A robot arm's base has two openings in its flat rear face, one above the other at 92 mm centres, and each is closed by a steel panel of 176 x 86 x 4 mm; this piece keeps cardboard dust out between panel and casting. Measured from the panel's centre, the opening is 144 mm wide and 66 high, bulging to 69 at mid-width, and four M4 screws stand on a rectangle of 162 x 60, each in a steel spacer 8 mm across and 2 mm long that sets the gap. The panels come off for service, the face is 184 mm wide, and we need 400 pieces a year.

The spacers fix the closed gap at 2 mm, so the gasket has to be thicker than that and soft. I take closed-cell chloroprene (CR) sponge 3 mm thick: it is squeezed by a third, and the screws tighten on steel, not on foam.

A plotter with an oscillating knife cuts it from sheet without a die, which suits 400 a year. It must not go on a laser: burning chloroprene gives off hydrogen chloride, which is toxic and corrodes the machine. The outline is 177 x 87, half a millimetre past the panel all round. The window is 146 x 70, which clears the cast opening even at its bulge. That leaves a band 15.5 mm wide at the sides and 8.5 at top and bottom.

The four holes are 8 mm, the size of the spacers, so that the foam holds them while the panel is offered up. Beside each hole 4 mm of foam remain toward the window and 3.5 toward the edge, so the seal is unbroken on both sides of every screw.

CAD program (build123d, mm):

```python
"""Panel gasket."""

from build123d import *

Z = Vector(0, 0, 1)
PANEL_W = 176
PANEL_H = 86
WINDOW_W = 144
WINDOW_H = 66
GASKET_FREE = 3
SLEEVE_D = 8
PANEL_SCREWS = (162, 60)


def plate(outline, thickness):
    with BuildPart() as piece:
        extrude(outline, thickness, dir=Z)
    return piece.part


with BuildSketch() as outline:
    RectangleRounded(PANEL_W + 1, PANEL_H + 1, 5.5)
    RectangleRounded(WINDOW_W + 2, WINDOW_H + 4, 3, mode=Mode.SUBTRACT)
    with GridLocations(*PANEL_SCREWS, 2, 2):
        Circle(SLEEVE_D / 2, mode=Mode.SUBTRACT)

result = plate(outline.sketch, GASKET_FREE)
```
